This pan carries a field carrier's electrics (about 1 kg; 100 a year) on two 25 mm rails whose tops lie at z 0, with fixings at x -60/140, y ±162.5; separate end walls close it at x -105/180. Its floor takes M4 screws at (93, ±65), (25, -24/34), (-60, 6/94) and (120, -137/-87), M3 at (-95/5, -140/-50), five M16 sockets at x 62, y -124 to -12, and three M20 glands at x 159, y 0/±45; the left side, sheltered from rain, takes a 22 mm switch (x 25, z 37), an M16 socket (-35, 37) and a 70 x 28 fuse holder (115, 35) with screws 92 apart. A cover's foam seals at z 69, its right wall lies at y -178, and its M4 screws enter there at x -85/70, z 31, and from above at x -90/37.5/165, y 194.

One folded sheet does most of this: floor, two side walls and a flange, with three bends in 2 mm 5052 aluminium. The ends stay open for the separate walls, which are welded in. Left bare, the sheet needs no masking round its many holes.

The walls stand at y ±174, which leaves 4 mm to the cover's right wall, and rise to the seal at z 69. On the left the top edge turns outward to y 202. That flange roofs the switch, charge socket and fuse holder by 28 mm and takes the cover's three upper screws.

All openings are laser cut in the flat blank: 5.4 mm for press-in M4 nuts, 4.2 mm for the board's standoffs, 7.1 mm for the cover's threaded spacers, and a 71 x 29 mm window for the fuse holder's back.

The part in FreeCAD (millimetres):

```python
"""Tray. The rails' tops, z 0 in the brief, lie at z 360 here; x and y are the same."""

import FreeCAD as App
import Part
from FreeCAD import Vector

SIDES = (-1, 1)  # right, left
Y = Vector(0, 1, 0)
Z = Vector(0, 0, 1)
RIVET_HOLE = 5
CLINCH_HOLE = 5.4
STANDOFF_HOLE = 4.2
SPACER_HOLE = 7.1
BUTTON_HOLE = 22.3
GLAND_HOLE = 16.2
RAIL = 25
RAIL_IN = 150
RAIL_Y = RAIL_IN + RAIL / 2
UPPER_Z = 347.5
UPPER_TOP = UPPER_Z + RAIL / 2
SHEET_T = 2
BOX_XS = (-115, 190)
BOX_Y = 180
BOX_TOP = 435
COVER_Y = 202  # it is lifted off the rim and drawn out to the right; on the left it roofs key switch and charge socket
FOAM_FITTED = 4
SPACER_L = SHEET_T + FOAM_FITTED
RIM_Z = BOX_TOP - SHEET_T - FOAM_FITTED
TRAY_Y, TRAY_XS = BOX_Y - SPACER_L, (BOX_XS[0] + 10, BOX_XS[1] - 10)
BOX_SCREW_XS, BOX_SCREW_Z, TRAY_RIVET_XS = (-85, 70), 391, (-60, 140)
ROOF_SCREWS = [(x, COVER_Y - 8) for x in (-90, 37.5, 165)]
KEY_X, CHARGE_X, PANEL_Z = 25, -35, 397
BOARD_AT = (-45, -95)
BOARD_HOLES = (100, 90)
SIGNAL_SOCKETS = [(62, -124 + 28 * k) for k in range(5)]  # right driver, right sonar, pod, left sonar, left driver; each kind has its own coding
POWER_GLANDS = [(159, y) for y in (-45, 0, 45)]  # right driver, battery, left driver
UNITS = {"block": ((93, 0), (26, 116, 22)), "contactor": ((25, 5), (44, 44, 32)), "converter": ((-60, 50), (74, 74, 32)), "precharge": ((120, -112), (40, 36, 24))}
UNIT_EAR = 7
FUSE_X = 115
FUSE_Z = 395
FUSE_BACK = (70, 28, 20)
FUSE_SCREW_STEP = 92


def rod(d, start, way, length):
    return Part.makeCylinder(d / 2, length, Vector(*start), way)


def fillet_bends(sheet, corners, radius):
    """Rounds the edges along x that pass through the given (y, z) corners."""
    x = (TRAY_XS[0] + TRAY_XS[1]) / 2
    edges = [e for e in sheet.Edges if any(e.CenterOfMass.distanceToPoint(Vector(x, *c)) < 0.001 for c in corners)]
    return sheet.makeFillet(radius, edges)


UNIT_SCREWS = [(x, y + e * (size[1] / 2 + UNIT_EAR)) for (x, y), size in UNITS.values() for e in SIDES]
BOARD_SCREWS = [(BOARD_AT[0] + a * BOARD_HOLES[0] / 2, BOARD_AT[1] + b * BOARD_HOLES[1] / 2) for a in SIDES for b in SIDES]
TRAY_RIVETS = [(x, e * RAIL_Y) for x in TRAY_RIVET_XS for e in SIDES]
TRAY_FLOOR_HOLES = [*[(*c, RIVET_HOLE) for c in TRAY_RIVETS], *[(*c, CLINCH_HOLE) for c in UNIT_SCREWS], *[(*c, STANDOFF_HOLE) for c in BOARD_SCREWS],
                    *[(*c, GLAND_HOLE) for c in SIGNAL_SOCKETS], *[(*c, 20.2) for c in POWER_GLANDS]]
TRAY_WALL_HOLES = [*[(x, -1, BOX_SCREW_Z, SPACER_HOLE) for x in BOX_SCREW_XS], (KEY_X, 1, PANEL_Z, BUTTON_HOLE), (CHARGE_X, 1, PANEL_Z, 16.2),
                   *[(FUSE_X + e * FUSE_SCREW_STEP / 2, 1, FUSE_Z, CLINCH_HOLE) for e in SIDES]]
FUSE_WINDOW = (FUSE_BACK[0] + 1, FUSE_BACK[1] + 1, 3)

# folded sheet: section in y and z, inside bend radius SHEET_T
y_in, floor_top, flange_under = TRAY_Y - SHEET_T, UPPER_TOP + SHEET_T, RIM_Z - SHEET_T
section = [(-TRAY_Y, RIM_Z), (-TRAY_Y, UPPER_TOP), (TRAY_Y, UPPER_TOP), (TRAY_Y, flange_under), (COVER_Y, flange_under),
           (COVER_Y, RIM_Z), (y_in, RIM_Z), (y_in, floor_top), (-y_in, floor_top), (-y_in, RIM_Z)]
outline = Part.makePolygon([Vector(TRAY_XS[0], *c) for c in section + section[:1]])
tray = Part.Face(outline).extrude(Vector(TRAY_XS[1] - TRAY_XS[0], 0, 0))
tray = fillet_bends(tray, [(-TRAY_Y, UPPER_TOP), (TRAY_Y, UPPER_TOP), (y_in, RIM_Z)], 2 * SHEET_T)
tray = fillet_bends(tray, [(-y_in, floor_top), (y_in, floor_top), (TRAY_Y, flange_under)], SHEET_T)

holes = [rod(d, (hx, hy, UPPER_TOP), Z, SHEET_T) for hx, hy, d in TRAY_FLOOR_HOLES]
holes += [rod(d, (hx, e * TRAY_Y, hz), Y * -e, SHEET_T) for hx, e, hz, d in TRAY_WALL_HOLES]
holes += [rod(SPACER_HOLE, (*c, RIM_Z), Z * -1, SHEET_T) for c in ROOF_SCREWS]

w, h, r = FUSE_WINDOW
window = Part.makeBox(w, SHEET_T, h, Vector(FUSE_X - w / 2, y_in, FUSE_Z - h / 2))
window = window.makeFillet(r, [e for e in window.Edges if e.BoundBox.XLength < 0.01 and e.BoundBox.ZLength < 0.01])

result = tray.cut(holes + [window])
Part.show(result)
```
